The greased gearbox of an outdoor flap actuator is split into a base and a cover. Something must seal that flat joint to IP54.

- Outline of both rims, from the lead screw's axis: half round, 17.5 mm radius about (-31.5, 0); straight sides at y = ±17.5; end at x = 19.5, with corners cut at 45° from (9, ±17.5) to (19.5, ±7), the latter rounded at 4 mm.
- A metal land on the cover, 0.6 mm high, starts 1.1 mm inside the outline. It meets the base when the screws are tight.
- Three M3 screws at (8.5, ±14) and (-46, 0) cross the joint. Their clearance holes are open to the weather behind the heads. Round each screw the land leaves a circle of 5.5 mm free.
- Lithium grease inside, rain and dust outside, -20 to 60 °C.
- 50,000 a year.

Two leaks have to be stopped: one along the rim and one down each screw. A single flat ring with three eyes does both, and it can be cut from sheet without a mould. NBR stands the grease.

The sheet is 0.75 mm thick and the land stops the joint at 0.6 mm, so the squeeze is 0.15 / 0.75 = 20%, however hard the screws are driven.

The ring is 1 mm wide and follows the outer edge. That leaves 0.1 mm to the land, and the rubber can also bulge outward. If it lay under the land, the metal faces could not meet.

The eyes are 5.1 mm across with 3.2 mm holes. They stay 0.2 mm clear of the land all round and run into the ring, so the gasket is one piece and the screws hold it in place.

The part in OpenSCAD (millimetres):

```openscad
// Cover gasket.

$fn = 192;

GASKET_W = 1;
SEAM = 0.75;
SEAM_EYE = 5.1;
MOTOR_X = -31.5;
BOX_W = 35;
BOX_END = 19.5;
BOX_CORNER = 10.5;
COVER_SCREWS = [[8.5, 14], [8.5, -14], [-46, 0]];

module box_outline(inset = 0) {
    r = BOX_W / 2 - inset;
    end = BOX_END - inset;
    corner = BOX_CORNER - inset * (2 - sqrt(2));
    fillet = 4 - inset;
    hull() {
        translate([MOTOR_X, 0])
            circle(r);
        polygon([[MOTOR_X, 0], [end - corner, -r], [end - corner, r]]);
        for (side = [-1, 1])
            translate([end - fillet, side * (r - corner - fillet * tan(22.5))])
                circle(fillet);
    }
}

linear_extrude(SEAM)
    difference() {
        union() {
            difference() {
                box_outline();
                box_outline(GASKET_W);
            }
            for (p = COVER_SCREWS)
                translate(p)
                    circle(SEAM_EYE / 2);
        }
        for (p = COVER_SCREWS)
            translate(p)
                circle(1.6);
    }
```
